Clamps two copper wires, up to 4 mm² each, at every terminal of a contactor. 3.6 million a year.
- Datum: top of the terminal plate, on the screw's axis.
- Plate thread: M3.5 x 0.6, 2.1 or 2.3 mm deep. Below it is a free hole, 3.7 mm across; at the auxiliary and coil terminals it is blind and ends 6.2 mm below the plate's top.
- Washer: 1 mm thick, its top 1.4 mm above the plate when no wire is in. It must rock, to press on two unequal wires, and must rise with the screw. Its hole is closed to 3.1 mm once the screw is through.
- A 4 mm² solid wire lifts the washer by about 1.9 mm.
- A plastic guard 5.5 mm above the plate stops the washer, and an unscrewed screw must not force it off.
- Driver well: 6.5 mm at its narrowest.
- Tightening torque 0.8 Nm, with a PH2 or a flat driver.

The guard sets the thread's length. The thread ends 5.2 mm under the head, so it leaves the plate after 3.8 mm of lift. The washer's top is then at 5.2 mm, still below the guard, and the screw can push no further. A plain point, 2.7 mm across and 1.8 mm long, stays in the hole and finds the thread again.

On a 4 mm² wire, 1.9 mm of thread is still engaged, about three turns.

Under the head, a 2.9 mm neck holds the washer captive. A seat only 4.4 mm across lets it rock. The 6.2 mm head passes the well and has a cross recess with a slot across it.

At 0.8 Nm the pull is about 0.8 / (0.2 x 0.0035) = 1,140 N, or 173 MPa in the neck. Class 8.8 carries that easily. Heading and thread rolling suit the millions needed; zinc plating protects the steel.

The model, in OpenSCAD:

```openscad
// Terminal screw. The washer rocks on the narrow seat under the head; the plain point stays in the hole when the thread has run out.
// z = 0 is that seat, 1.4 mm above the top of the terminal plate when no wire is in; the head points to +z.

$fn = 96;

SCREW_D = 3.5;
SCREW_L = 7;
NECK_D = 2.9;
NECK_L = 1.5;
HEAD_D = 6.2;
HEAD_H = 2.2;
THREAD_L = 5.2;
POINT_D = 2.7;
SEAT_D = 4.4;
SEAT_H = 0.2;
HEAD_R = 1;
// for a PH2 driver, ISO 4757
CROSS = 3.9;
CROSS_W = 1;
CROSS_DEPTH = 1.6;
CROSS_CONE = [3, 1.6];
SLOT_DEPTH = 0.8;
eps = 0.01;

module section() {
    polygon(concat(
        [
            [0, -SCREW_L],
            [POINT_D / 2, -SCREW_L],
            [POINT_D / 2, -THREAD_L],
            [SCREW_D / 2, -THREAD_L],
            [SCREW_D / 2, -NECK_L],
            [NECK_D / 2, -NECK_L],
            [NECK_D / 2, 0],
            [SEAT_D / 2, 0],
            [HEAD_D / 2, SEAT_H]
        ],
        [for (i = [0 : 24])
            [HEAD_D / 2 - HEAD_R + HEAD_R * cos(i * 90 / 24),
             HEAD_H - HEAD_R + HEAD_R * sin(i * 90 / 24)]],
        [
            [CROSS_CONE[0] / 2, HEAD_H],
            [CROSS_CONE[1] / 2, HEAD_H - CROSS_DEPTH],
            [0, HEAD_H - CROSS_DEPTH]
        ]
    ));
}

// A rectangular pocket, sunk from the top of the head.
module pocket(x, y, depth) {
    translate([-x / 2, -y / 2, HEAD_H - depth])
        cube([x, y, depth + eps]);
}

difference() {
    rotate_extrude() section();

    // a slot, and the recess's wings, which are straight round its cone
    pocket(CROSS, CROSS_W, CROSS_DEPTH);
    pocket(CROSS_W, CROSS, CROSS_DEPTH);
    pocket(2 * HEAD_D, CROSS_W, SLOT_DEPTH);
}
```
